Each end of a servo motor's stator carries a ring of laced copper coil ends, which this part must insulate from the aluminium end shield; one design serves both ends, 60,000 a year. The ring lies between radii 25.65 and 33.55 mm and reaches 12.9 mm from the stack's face at the front and 15.7 mm at the rear; at the front a bearing hub of up to 24.5 mm radius passes through its middle, and a metal lip stands just outside its outer edge, from 34.0 mm radius outward, and ends 14.0 mm from the stack. The rear shield's lip surrounds the part: it begins 12.0 mm from the stack with an inner radius of 35.0 mm, which narrows to 34.8 mm at the part's floor. Screw bosses behind the floor end 17.0 mm from the stack; one, 7 mm wide, stands at 296° on radius 27. At the rear, three 1.6 mm wires leave through the part near radius 28, between 271° and 287°; the winding is class F, reaches about 115 °C, runs on a 220 V drive and is varnished with the part in place.

Only 1.1 mm of length separates the lacing from the front shield's lip, too little for safe air insulation, so a solid wall must fill it. The cap is a ring-shaped channel with 0.9 mm walls, which leaves about 0.2 mm to the front shield's lip and hub. At the rear it leaves about 0.3 mm to the lip round it and 0.4 mm to the screw bosses.

That thin a wall, round a full ring, suits injection moulding. The material is glass-filled polyester, ordered as PET-GF30 V0 of class F. The channel is 10 mm deep and opens by 0.75° of draft on each side, which also guides it over the coils. Its floor corners are rounded.

A curved window in the floor, 4.7 mm wide, lets the three wires out. The front cap has it too, because a second mould would cost more than the hole does harm. At the rear the window's rounded end bares up to 1.4 mm of the boss at 296°. There only 1.3 mm of air parts the lacing from metal, again too little: that boss must be 2 mm shorter, which leaves 3.3 mm and still holds the whole length of its screw. The varnish that soaks the winding also bonds the cap.

CAD program (FreeCAD, mm):

```python
"""End cap. Moulded ring over a laced end winding: a solid wall between copper and the shield's hub, ribs and lip.
z = 0 is the floor's inner face; the channel opens along -z, toward the stack."""

import FreeCAD as App
import Part
from FreeCAD import Vector
from math import cos, radians, sin, tan

PASSAGE_R = 27
PASSAGE_ANGLE = 275
VARNISH = 0.02
HEAD_T = 2.1
HEAD_IN = 27
HEAD_OUT = 32.2
TAPE_T = 0.3
END_CAP_WALL, END_CAP_DEPTH, END_CAP_DRAFT, END_CAP_WINDOW = 0.9, 10, 0.75, (-4, 12)


def slope(angle):
    return tan(radians(angle))


def polar(r, angle):
    return Vector(r * cos(radians(angle)), r * sin(radians(angle)), 0)


HEAD_BORE_R, HEAD_RIM_R = HEAD_IN - HEAD_T / 2, HEAD_OUT + HEAD_T / 2


def end_cap_channel(out):
    """The channel that the laced heads lie in, with its floor at z = 0, widened all round."""
    inside, outside = HEAD_BORE_R - TAPE_T - 2 * VARNISH - out, HEAD_RIM_R + TAPE_T + 2 * VARNISH + out
    lean = (END_CAP_DEPTH + out) * slope(END_CAP_DRAFT)
    outline = Part.makePolygon([
        Vector(inside, 0, out),
        Vector(inside - lean, 0, -END_CAP_DEPTH),
        Vector(outside + lean, 0, -END_CAP_DEPTH),
        Vector(outside, 0, out),
        Vector(inside, 0, out),
    ])
    channel = Part.Face(outline).revolve(Vector(0, 0, 0), Vector(0, 0, 1), 360)
    floor_edges = [e for e in channel.Edges if abs(e.CenterOfMass.z - out) < 1e-4]
    return channel.makeFillet(TAPE_T + out, floor_edges)


def end_cap_window():
    """The way out for the tails."""
    r = PASSAGE_R + 1
    half = r - HEAD_BORE_R + TAPE_T
    start, end = PASSAGE_ANGLE + END_CAP_WINDOW[0], PASSAGE_ANGLE + END_CAP_WINDOW[1]
    middle = (start + end) / 2
    slot = Part.Wire([
        Part.Arc(polar(r + half, start), polar(r + half, middle), polar(r + half, end)).toShape(),
        Part.Arc(polar(r + half, end), polar(r, end) + polar(half, end + 90), polar(r - half, end)).toShape(),
        Part.Arc(polar(r - half, end), polar(r - half, middle), polar(r - half, start)).toShape(),
        Part.Arc(polar(r - half, start), polar(r, start) + polar(half, start - 90), polar(r + half, start)).toShape(),
    ])
    window = Part.Face(slot).extrude(Vector(0, 0, END_CAP_WALL + VARNISH))
    return window.translated(Vector(0, 0, -VARNISH))


cap = end_cap_channel(END_CAP_WALL)
cap = cap.cut(end_cap_channel(0))
cap = cap.cut(end_cap_window())

result = cap
Part.show(result)
```
